This part joins a rotor's drive shaft to the two uprights that carry its hub. It turns at up to 1,400 rpm. Datum: shaft axis and the part's underside.
- It rests on a 70 mm ring. A 70 mm nut with a washer clamps it from above.
- The shaft has a hexagon of 51 mm across flats, with 5 mm corner radii, that ends 7 mm above the underside. The nut must bear on this part and not on the hexagon.
- Each upright's foot is 84 × 12 mm, centred at y ±88, with M6 threads at x ±30 and a 6 mm dowel at x 0. The uprights are 95 mm high.
- A fixed housing, 148 mm across, lies 1 mm below the underside.
- Loads: 417 N m of torque and 3.08 kN of lift, shared by the uprights.
- Forty a year, outdoors.

The housing 1 mm below rules out ribs or bosses underneath, so the yoke is a flat plate. It is 8 mm thick: the hexagon ends at 7 mm, and the nut clamps the plate.

Each upright pulls up with 1.54 kN, 53 mm outside the clamped ring. That is 82 N m on a section 139 mm wide, about 55 MPa.

The torque loads the plate more. It pushes each upright sideways with 2.37 kN at the hub, 95 mm up, and so tilts it. If the foot takes all of that, 225 N m twist the ear. On its section of 88 × 8 mm this makes about 127 MPa of shear. With the lift's 39 MPa of bending there, it equals some 225 MPa. 7075-T6 yields at about 500 MPa, which leaves room for the unsteady loads of flight.

The shape is a 156 mm disc with two ears 88 mm wide, out to 97 mm from the axis. The ears support the feet fully and put the screw heads outside the housing. The dowels take the torque, 417 / (2 × 0.088) = 2.4 kN each, so the screws are not sheared; they hold the feet down against lift and tilt.

A laser cuts the blank. The hexagon is then milled to 51.06 mm, because 0.06 mm of play lets the yoke slide on by hand with little backlash. The two dowel holes are reamed to 6 H7, as a hole straight from the laser would be too loose to take the torque.

CAD program (OpenSCAD, mm):

```openscad
// Yoke.

$fn = 96;

CLEAR_6 = 6.6;
DOWEL_D = 6;
HEX_FLATS = 51;  // drives the yoke
HEX_CORNER = 5;
HEX_PLAY = 0.06;
YOKE_T = 8;
YOKE_D = 156;
YOKE_EAR_W = 88;
YOKE_REACH = 97;
YOKE_CORNER = 6;
UPRIGHT_R = 88;
UPRIGHT_SCREW_X = 30;
UPRIGHTS = [[0, UPRIGHT_R], [0, -UPRIGHT_R]];
UPRIGHT_SCREWS = [for (x = [UPRIGHT_SCREW_X, -UPRIGHT_SCREW_X], p = UPRIGHTS) [x, p[1]]];
eps = 0.01;

module hexagon(flats) {
    offset(r = HEX_CORNER) offset(delta = -HEX_CORNER)
        circle(r = flats / 2 / cos(30), $fn = 6);
}

module yoke_outline() {
    // ear corners, then the inner corners where the ears meet the disc
    offset(r = YOKE_CORNER) offset(delta = -YOKE_CORNER)
        offset(r = -YOKE_CORNER) offset(delta = YOKE_CORNER)
            union() {
                circle(d = YOKE_D, $fn = 240);
                square([YOKE_EAR_W, 2 * YOKE_REACH], center = true);
            }
}

module holes(size, places) {
    for (p = places)
        translate([p[0], p[1], -eps])
            cylinder(d = size, h = YOKE_T + 2 * eps);
}

difference() {
    linear_extrude(YOKE_T) yoke_outline();
    translate([0, 0, -eps])
        linear_extrude(YOKE_T + 2 * eps) hexagon(HEX_FLATS + HEX_PLAY);
    holes(CLEAR_6, UPRIGHT_SCREWS);
    holes(DOWEL_D, UPRIGHTS);
}
```
